A rubber curtain, 4 mm thick and 330 mm long, hangs on the outside of a sweeper's chamber plate. Held by screw heads alone it would tear out at its holes. This piece presses it against the plate over its whole length.

Four M5 screws go through piece and rubber, 53 mm above the ground, 66 and 146 mm to each side of the middle. The rubber's upper edge is at 63 mm and the plate's lower edge at 45 mm. A moving arm passes from 65 mm upward. On the machine's left the two middle screws go into a removable door in the plate, 267 mm wide. A tab holds the door above; its foot is held only by this piece, through the two outer screws in the plate.

A paving edge that catches the curtain can pull outward with 100 N, midway between two screws. The place is low, wet at times and full of grit. Two a machine, 200 a year.

The longest span between screws is 132 mm, and there the pull decides the thickness. 100 N in its middle gives 3.3 N m. A strip of S235, 20 mm wide and 2.66 mm thick, has a section modulus of 23.6 mm³ and sees 140 MPa. The next thinner sheet, 1.9 mm, would reach about 275 MPa and stay bent. On the left the same pull reaches the plate through the outer screws, 50 N each. They sit 13 mm beyond the door's edge, which makes 0.6 N m there, so the middle span still decides.

The width runs from 43 to 63 mm above the ground. That presses the rubber over the full height where it lies on the plate, with the screws in the middle, and keeps clear of the moving arm.

It is as long as the rubber, so no end can peel away. It is laser-cut flat, with 3 mm corners and four 5.5 mm holes, and zinc-plated against the wet.

CAD program (CadQuery, mm):

```python
"""Side strap, drawn lying flat: y is the height above the ground, x runs from the strap's middle."""

import cadquery as cq

SHEET = 2.66
STRAP_W = 20
SIDE_SKIRT = (330, 61)
SIDE_HOLES = (-146, -66, 66, 146)
SIDE_HOLE_Z = 53
length = SIDE_SKIRT[0]
bottom = SIDE_HOLE_Z - STRAP_W / 2
height = STRAP_W
thickness = SHEET
xs = SIDE_HOLES
hole_z = SIDE_HOLE_Z

piece = (
    cq.Workplane("XY")
    .center(0, bottom + height / 2)
    .rect(length, height)
    .extrude(thickness)
    .edges("|Z")
    .fillet(3)
)
holes = (
    cq.Workplane("XY")
    .pushPoints([(x, hole_z) for x in xs])
    .circle(2.75)
    .extrude(thickness)
)

result = piece.cut(holes)
```
